- Carries the charging contacts at the back of a delivery robot that charges overnight with nobody near.
- Datum: the floor for heights, the robot's centreline for widths.
- On its outer face: two live metal bars 6 mm high, 64 mm long at 128 mm and 62 mm long at 93 mm, each with M3 threads at ±22. Below them sits an infrared receiver, 34 x 6 mm at 80.5 mm, with threads at ±12; its lead ends in a plug that needs a 12 mm hole.
- One screw of each bar (right above, left below) also carries the current, 4 A at 29.4 V, through a brass sleeve 5 mm across and 8 mm long.
- Behind: a 3 mm steel bracket with holes for M3 at ±47, at 110 and 140 mm.
- Dock pins push with some 30 N.
- Room: 120 mm wide, from 73 to 155 mm high.
- 600 a year.

The carrier has to insulate, and it must not feed a fire while the robot charges alone. Flame-retardant polycarbonate (V0) does both. A flat plate is enough, so it is sawn from milled strip and all its holes are drilled in one jig. No mould is needed.

It measures 112 x 76 mm and is 7.7 mm thick. That thickness gives the four bracket screws an M3 thread of more than two diameters, tapped straight into the plastic.

The bars stay 29 mm apart, face to face, with plain plastic between them.

Two of the bar screws pass 5.2 mm holes instead of 3.4 mm ones. These take the brass sleeves, so that the current's joint is clamped metal on metal and does not loosen as the plastic creeps. A plate of 8 mm, as long as the sleeves, would not make that sure: strip can come some tenths thicker, and the screw would clamp plastic after all. So the strip is milled to 7.7 mm, ±0.1. The bars lie flat on the plate, and the sleeves stand 0.2 to 0.4 mm proud at the back, under the terminals. A 12 mm hole at 83 mm lets the receiver's plug through before the receiver covers half of it.

The model, in build123d:

```python
"""Contact carrier, laid flat: x = 0 is the robot's centreline, y is the height over the floor, and z runs from the bracket's side (0) out to the contacts' side."""

from build123d import *

SIDES = (-1, 1)
CLEAR = {3: 3.4, 4: 4.5, 5: 5.5, 6: 6.6, 8: 9, 10: 10.5}  # clearance holes by thread
CONTACT_Z = (128, 93)
RECEIVER_Z = 80.5
CONTACT_SCREW_X = 22
RECEIVER_SCREW_X = 12
RECEIVER_LEAD_HOLE, RECEIVER_LEAD_Z = 12, 83  # passes a JST PH plug of three poles
SLEEVE_HOLE = 5.2
CARRIER_W, CARRIER_Z, CARRIER_TOP, CARRIER_T = 112, 74, 150, 7.7  # milled to +-0.1, so that the sleeves of 8 stand proud
CARRIER_SCREWS = [(i * 47, z) for z in (110, 140) for i in SIDES]


def through(places, d, plane=Plane.XY, depth=None):
    """Round holes square to the plane, right through or to a depth, as a solid to take away."""
    with BuildPart() as holes:
        with BuildSketch(plane):
            with Locations(*places):
                Circle(d / 2)
        extrude(amount=depth or 1000, both=depth is None)
    return holes.part


CONTACT_SCREWS = [*[(i * CONTACT_SCREW_X, z) for z in CONTACT_Z for i in SIDES], *[(i * RECEIVER_SCREW_X, RECEIVER_Z) for i in SIDES]]
TERMINAL_SCREWS = CONTACT_SCREWS[1:3]
CARRIER_HOLES = {CLEAR[3]: [s for s in CONTACT_SCREWS if s not in TERMINAL_SCREWS], SLEEVE_HOLE: TERMINAL_SCREWS, RECEIVER_LEAD_HOLE: [(0, RECEIVER_LEAD_Z)]}

with BuildPart() as carrier:
    with Locations((0, CARRIER_Z)):
        Box(CARRIER_W, CARRIER_TOP - CARRIER_Z, CARRIER_T, align=(Align.CENTER, Align.MIN, Align.MIN))
    for d, places in {3: CARRIER_SCREWS, **CARRIER_HOLES}.items():
        add(through(places, d), mode=Mode.SUBTRACT)

result = carrier.part
```
